Seal for the lid of an outdoor socket that must withstand immersion when locked. The lid swings shut on a hinge at the top and a separate ring pulls it tight, so it doesn't turn about the socket's axis. Centre everything on the socket's axis.

Lid side: a flat seat round a shoulder 66 across. At the top, the hinge arm's flat face stands 41.6 from the axis. Two lugs sweep past outside radius 44, from 19 to 108° clockwise from the top, and again opposite.

Socket side: a flat rim, 73.2 to 81.6 across. At the bottom it bulges round a keyway centred 37.3 below the axis, where the rim runs from radius 5 to 9.2 about that centre. When locked, seat and rim are 2.7 apart. The locking force comes from a hand, so keep it low. 20,000 a year.

The rim isn't round, so a plain O-ring won't follow it. I mould a shaped gasket in neoprene, 50 Shore A, which stands weather and is soft enough for a hand-locked lid.

A flat base, 2 thick, carries one narrow lip. The lip runs at radius 38.7, the middle of the rim, and swings round the keyway at radius 7, again mid-rim. It is 3.3 high in all, so the 2.7 gap squeezes it by 0.6. Most of that falls on the lip, which is far narrower than the base and only 1.3 high, so it is squeezed by up to 46%. Neoprene takes some set at that, but even if half the squeeze is lost, 0.3 remains. The crest is only 0.6 wide, which keeps the locking force low, and the base itself stays 0.7 clear of the rim.

The 66.2 hole centres it on the shoulder. The outside is 85 across, inside the lugs' path, with a bulge at the keyway where no lug passes. A flat 41.5 from the axis lies against the hinge arm and fixes the angle, so the bulge can't end up in the wrong place. The hole is 0.2 loose on the shoulder, so the base must be glued to the seat, or the gasket would drop out of the open lid.

The part in CadQuery (millimetres):

```python
"""Lid gasket. X is up; Z runs from the lid's seat toward the socket, on the socket's axis."""

import cadquery as cq

KEYWAY_R, KEYWAY_AT, KEY_RIB_R = 5, 37.3, 8.5
HUB_R = 33
GASKET_T, GASKET_SEAT, GASKET_OUT, GASKET_LIP_R, GASKET_SQUEEZE = 2, -2.7, 42.5, 38.7, 0.6
ARM_IN = 41.6


def turned(*points, at=(0, 0)):
    """Revolves an outline of (radius, z) corners."""
    return (
        cq.Workplane("XZ", origin=(*at, 0))
        .polyline(points)
        .close()
        .revolve(360, (0, 0, 0), (0, 1, 0))
    )


top, rounds = GASKET_SQUEEZE - GASKET_SEAT, ((GASKET_LIP_R, (0, 0)), (KEYWAY_R + 2, (-KEYWAY_AT, 0)))

# A narrow lip that follows the rim round the keyway
lip = cq.Workplane("XY")
for radius, centre in rounds:
    lip = lip.union(turned((0, GASKET_T), (radius + 0.8, GASKET_T), (radius + 0.3, top), (0, top), at=centre))
for radius, centre in rounds:
    lip = lip.cut(turned((0, GASKET_T), (radius - 0.8, GASKET_T), (radius - 0.3, top), (0, top), at=centre))

# Flat ring, centred by the lid's shoulder and keyed by its hinge arm
ring = (
    cq.Workplane("XY")
    .circle(GASKET_OUT)
    .extrude(GASKET_T)
    .union(cq.Workplane("XY").center(-KEYWAY_AT, 0).circle(KEY_RIB_R + 1).extrude(GASKET_T))
    .cut(cq.Workplane("XY").circle(HUB_R + 0.1).extrude(GASKET_T))
    .cut(cq.Workplane("YZ", origin=(ARM_IN - 0.1, 0, 0)).rect(2 * GASKET_OUT, 2 * GASKET_OUT).extrude(GASKET_OUT))
)

result = ring.union(lip)
```
